Between a robot's last joint and its force sensor we need an adapter. Take the middle of the joint's seam as z 0, with z negative toward the tool.

The joint offers a 64 mm spigot that ends at z −12. It has six radial M3 threads at z −7, at 0° and every 60°, and is clocked by a 3 mm dowel at radius 28.5, at 90°. A seal fills the seam down to z −2.

The sensor, 74 mm across, seats at z −22 on an ISO 9409-1-50-4-M6 face: four M6 × 16 screws at 45° and every 90° with their heads seated at z −30, a 31.5 mm pilot 3 mm high, and a 6 mm dowel at 0°. Its 2.5 mm cable comes through the middle.

A plastic head cover with a 76 mm bore slides over everything. The tool weighs up to 5 kg, presses with 80 N and drags with 40 N, 134 mm beyond the sensor's seat.

Two round interfaces back to back make a turned part: aluminium, two chuckings, then drilled and reamed.

The outside is 74 mm, flush with the sensor and 1 mm clear of the head cover all round. The joint side is a 64 mm bore, 10 mm deep, which leaves a 5 mm wall. Countersunk M3 screws sink into it, so the cover slides past their heads.

Between the two sides stands a 10 mm web. The M6 threads run right through it. The screws' heads bear 8 mm from the sensor's seat, so 16 − 8 = 8 mm of thread engages: 1.3 diameters in aluminium, enough for this load. They stop 2 mm short of the joint's spigot; screws of 20 mm would strike it. The drag makes only 40 × 0.134 = 5.4 N m, so thread length and not stress sets the web.

The sensor's pilot enters a 31.5 mm bore 5 mm deep, 2 mm more than it needs, so the faces always meet first. A 20 mm hole passes the cable. Reamed holes for the 3 and 6 mm dowels fix the sensor's angle to the joint.

The model, in CadQuery:

```python
"""Tool flange. Inside the head's neck."""

import math
import cadquery as cq

GAP = 2  # half the width of the black seal at each seam
LEAD = 0.5  # lead-in chamfer
SPIGOT, GRIP, BAND = 64, 10, 10
RADIAL, RADIALS = 3, 6
DOWEL, DOWEL_R = 3, 28.5
SUNK = 0.3  # countersunk heads lie this far under their face
FLANGE_FACE = -22
SENSOR_D = 74
CLEAR = {3: 3.4}


def sin(a):
    return math.sin(math.radians(a))


def cos(a):
    return math.cos(math.radians(a))


def polar(r, a, z=0):
    return (r * cos(a), r * sin(a), z)


def angles(count, first=0):
    return [first + 360 * k / count for k in range(count)]


def reamed(at, way, d, depth):
    """A blind hole's tool with a drilled tip, up (way 1) or down (way -1) from a point."""
    r = d / 2
    return (
        cq.Workplane("XZ", origin=at)
        .polyline([(0, 0), (r, 0), (r, way * depth), (0, way * (depth + 0.6 * r))])
        .close()
        .revolve(360, (0, 0), (0, 1))
    )


TOOL_PCD = 50  # ISO 9409-1-50-4-M6, with its bore of 31.5 and dowel of 6
TOOL_PILOT = 31.5

floor = -GAP - GRIP

flange = (
    cq.Workplane("XY", origin=(0, 0, FLANGE_FACE))
    .circle(SENSOR_D / 2)
    .circle(10)
    .extrude(-GAP - FLANGE_FACE)
    .faces(">Z").workplane().circle(SPIGOT / 2).cutBlind(-GRIP)
    .faces("<Z").workplane().circle(TOOL_PILOT / 2).cutBlind(-5)
    .faces("<Z or >Z").edges().chamfer(LEAD)
    .faces("<Z").workplane().polarArray(TOOL_PCD / 2, 45, 360, 4).hole(6)
)

# the radial screws' holes, countersunk for ISO 10642
for a in angles(RADIALS, 90 + 180 / RADIALS):
    spot = cq.Plane(origin=polar(SENSOR_D / 2, a, -GAP - BAND / 2), xDir=(0, 0, 1), normal=polar(1, a))
    flange = flange.copyWorkplane(cq.Workplane(spot)).cskHole(
        CLEAR[RADIAL], 2.24 * RADIAL + 2 * SUNK, 90, depth=(SENSOR_D - SPIGOT) / 2 + 1
    )

# the dowels' holes
flange = flange.cut(reamed((0, DOWEL_R, floor), -1, DOWEL, DOWEL + 1))
flange = flange.cut(reamed((TOOL_PCD / 2, 0, FLANGE_FACE), 1, 6, 6))

result = flange
```
